- Carries a small handwheel above the deck of a filling machine. The wheel turns an upright M12 spindle, which sets the height of a roller unit hanging below.
- Datum: the deck's top face. The spindle passes through a 13.5 mm hole in it and ends 124 mm above.
- On top of this part sits the wheel, 52 mm across and 14 mm thick, with two M12 nuts of 10.8 mm each over it. All must be on the thread.
- Next to it is a ring 62 mm across, its axis 73 mm from the spindle's and its top 28 mm above the deck. Fingers on the wheel need 50 mm above that.
- Load: about 55 N hanging from the wheel, which turns on this part by hand.
- Milk drips and rinsing. 12 a year.

Height is pinned between two needs. Fingers ask for at least 28 + 50 = 78 mm. The spindle's end allows at most 124 − 14 − 21.6 = 88 mm. I take 82 mm.

The rest is a plain sleeve. A 13 mm bore clears the M12 thread by 0.5 mm all round, so the spindle turns without rubbing. The 24 mm outside covers the deck's 13.5 mm hole with a 5 mm rim and gives the wheel a flat seat. On that ring, 260 mm² between its broken edges, 55 N is nothing, so strength decides no size.

It is turned and bored from 304 bar, because the wheel would soon rub paint off its top face, and drips would then rust it. The edges are broken by 0.5 mm.

CAD program (build123d, mm):

```python
"""Spindle pillar."""

from build123d import *

FACING = {"+Z": Rot(0, 0, 0), "-Z": Rot(180, 0, 0), "+X": Rot(0, 90, 0), "-X": Rot(0, -90, 0), "+Y": Rot(-90, 0, 0), "-Y": Rot(90, 0, 0)}
CENTRE = ((0, 0),)


def across(axis, along):
    """The sketch plane square to an axis. Its coordinates are (y, z), (x, z) or (x, y)."""
    return {"X": Plane.YZ.offset(along), "Y": Plane.XZ.offset(-along), "Z": Plane.XY.offset(along)}[axis]


def outline(*corners):
    """A sketch through (u, v) or (u, v, corner radius)."""
    with BuildSketch() as sketch:
        Polygon(*[c[:2] for c in corners], align=None)
        for u, v, radius in (c for c in corners if len(c) == 3):
            fillet(sketch.vertices().sort_by_distance((u, v, 0))[0], radius)
    return sketch.sketch


def turned(profile, axis="Z", places=CENTRE, mode=Mode.ADD):
    """Revolves a profile of (radius, height along the axis) at each place."""
    with BuildPart() as body:
        revolve(Plane.XZ * outline(*profile), Axis.Z)
    add([Pos(across(axis, 0).from_local_coords(p)) * FACING["+" + axis] * body.part for p in places], mode=mode)


def sleeve(d, bore, a, b, lead=0.5):
    """A ring along z with its edges broken."""
    r, q = d / 2, bore / 2
    turned([(q, a + lead), (q + lead, a), (r - lead, a), (r, a + lead), (r, b - lead), (r - lead, b), (q + lead, b), (q, b - lead)])


with BuildPart() as p:
    sleeve(24, 13, 0, 82)

result = p.part
```
